An L-shaped bracket of 4 mm steel, 60 wide, carries a print head on its foot and bends too much; two of these parts, 200 a year, must stiffen it. Measured from the bracket's outer corner, the upright is 453 high and bolted on between 246 and 274 mm up, the foot is 118 long, and the bend's inside radius is 4 mm. Each part stands 23 mm from the middle, on the inside of the L. The load is 6.9 N m in the upright for both together. They must also limit the head's slide: its 3 mm plate moves along the foot, 17 to 20 mm up, and has an ear at each side that reaches from 30 to 38 mm along the foot when at rest. It may move 8 mm toward the upright and no further either way.

A flat part on edge gives most stiffness for its weight, and its outline can hold the stops as well. I cut it by laser from 4 mm S235, the bracket's own steel, so that it can be welded on.

- **Upright leg:** 10 deep, and it reaches 300 mm up, past the bolts. With two of them the bracket's section goes from 320 to about 3,900 mm⁴, twelve times as stiff. Its top tapers to 4 mm.
- **Foot leg:** it ends 112 mm out and tapers from 10 to 4 mm, as the moment falls toward the end.
- **Corner:** a 5 mm radius clears the bracket's 4 mm bend.
- **Stops:** a notch from 22 to 38 mm along the foot. The 8 mm ear has 8 mm of travel in it. The floor is 14 mm up, 3 mm under the ear, and both sides rise past the ear's top at 20 mm.

CAD program (build123d, mm):

```python
"""Bracket rib. It lies in the bracket's corner, x along the foot and y up."""

import math
from build123d import *

THICK = 4
MINI_H = 13
FLOAT = 8
SLED_T = 3
SLED_Y = (30, 112)
SLED_EAR = 8
RIB_D = 10
RIB_H = 300
RIB_L = 112
SLED_Z = THICK + MINI_H


def outline(points):
    """A face through corners (x, y) or (x, y, radius)."""
    face = Face(Wire.make_polygon([p[:2] for p in points]))
    for radius in {p[2] for p in points if len(p) > 2}:
        spots = [p[:2] for p in points if p[2:] == (radius,)]
        face = face.fillet_2d(radius, [v for v in face.vertices() if any(math.dist((v.X, v.Y), p) < 1e-4 for p in spots)])
    return face if face.normal_at().Z > 0 else -face


edge, nose, stops = THICK + RIB_D, SLED_Z + SLED_T + 1, (SLED_Y[0] - FLOAT, SLED_Y[0] + SLED_EAR)
with BuildPart() as rib:
    with BuildSketch():
        add(outline([(THICK, THICK, THICK + 1), (RIB_L, THICK), (RIB_L, 2 * THICK, 1), (stops[1] + SLED_EAR, edge, 1), (stops[1] + SLED_EAR, nose, 1), (stops[1], nose, 1),
                     (stops[1], edge, 1), (stops[0], edge, 1), (stops[0], nose + 1, 1), (edge, 2 * nose, 1), (edge, RIB_H - 2 * RIB_D, 1), (2 * THICK, RIB_H, 1), (THICK, RIB_H)]))
    extrude(amount=THICK)

result = rib.part
```
